A sheet-metal guard slides onto two horizontal rails and must then be locked against sliding off, which this part does at each rail; two a machine make 50 a year, and the same part should fit both sides. Measured from the middle of the rail's underside, the 20 mm wide rail offers two M5 threads at ±14 mm along its length, and the guard's 1.5 mm wall has its inner face 12 mm to the side, with two holes for M5 screws 20.5 and 40.5 mm below the rail. The screws in the wall can be reached only from outside, and a pull on the guard puts 250 N along the rail on each part.

Two faces at right angles have to be joined, so a single bend in 3 mm steel is enough. The upper leg lies under the rail. The lower leg is 52 mm long and its outer face stands 12 mm out, flush against the guard's wall.

Nobody can hold a nut inside the closed guard. The lower leg therefore has two 6.4 mm holes for press-in M5 nuts, and 3 mm of sheet grips these well. The upper nut sits clear of the bend.

A pull of 250 N about 30 mm below the rail makes 7.6 N m. The two rail screws, 28 mm apart, answer with about 270 N, which is little for M5.

The part is laser-cut, bent, drilled in a jig and zinc plated. It is symmetrical about its middle, so turning it round makes it fit the other rail.

The model, in FreeCAD:

```python
"""Shell bracket. Hangs under a rail and takes the two screws that lock the guard."""

import math
import FreeCAD as App
import Part
from FreeCAD import Vector

CARRIER_HALF = 236.5
GUARD_Z = 1175
GUARD_HALF = 260
GUARD_H = 781
SHEET = 1.5
HANGING_RAIL = (20, 30)
HANGING_RAIL_X = CARRIER_HALF + HANGING_RAIL[0] / 2
HANGING_RAIL_Z = GUARD_Z + GUARD_H - SHEET - HANGING_RAIL[1]
BRACKET_T = 3
BRACKET_SPAN = 28
BRACKET_SCREW_ZS = (709, 729)
CLEARANCE = {3: 3.4, 4: 4.5, 5: 5.5, 6: 6.6, 8: 9, 10: 11, 12: 13.5}
CLINCH = {4: (5.4, 7.9), 5: (6.4, 8.7)}
UP = Vector(0, 0, 1)
RIGHT = Vector(1, 0, 0)
SIDES = (1, -1)


def bent_strip(wall, bottom, end, thickness, radius, y0, y1):
    """An angle with its outer faces at x = wall and z = 0; radius is the inside radius of the bend."""
    outer = radius + thickness
    cx, cz = wall - outer, -outer

    def point(x, z):
        return Vector(x, y0, z)

    def bend(r):
        diagonal = r * math.sqrt(0.5)
        return Part.Arc(point(cx + r, cz), point(cx + diagonal, cz + diagonal), point(cx, cz + r)).toShape()

    edges = [
        Part.makeLine(point(wall, bottom), point(wall, cz)),
        bend(outer),
        Part.makeLine(point(cx, 0), point(end, 0)),
        Part.makeLine(point(end, 0), point(end, -thickness)),
        Part.makeLine(point(end, -thickness), point(cx, -thickness)),
        bend(radius),
        Part.makeLine(point(wall - thickness, cz), point(wall - thickness, bottom)),
        Part.makeLine(point(wall - thickness, bottom), point(wall, bottom)),
    ]
    face = Part.Face(Part.Wire(edges))
    return face.extrude(Vector(0, y1 - y0, 0))


def through(spots, way, diameter, depth):
    """Tools for holes into a face that looks along way."""
    return [Part.makeCylinder(diameter / 2, depth, Vector(*p), way * -1) for p in spots]


wall, top = GUARD_HALF - SHEET - HANGING_RAIL_X, HANGING_RAIL_Z - GUARD_Z
part = bent_strip(wall, -52, -14, BRACKET_T, BRACKET_T, -25, 25)
holes = through([(0, s * BRACKET_SPAN / 2, 0) for s in SIDES], UP, CLEARANCE[5], BRACKET_T)
holes += through([(wall, 0, z - top) for z in BRACKET_SCREW_ZS], RIGHT, CLINCH[5][0], BRACKET_T)

result = part.cut(holes)
Part.show(result)
```
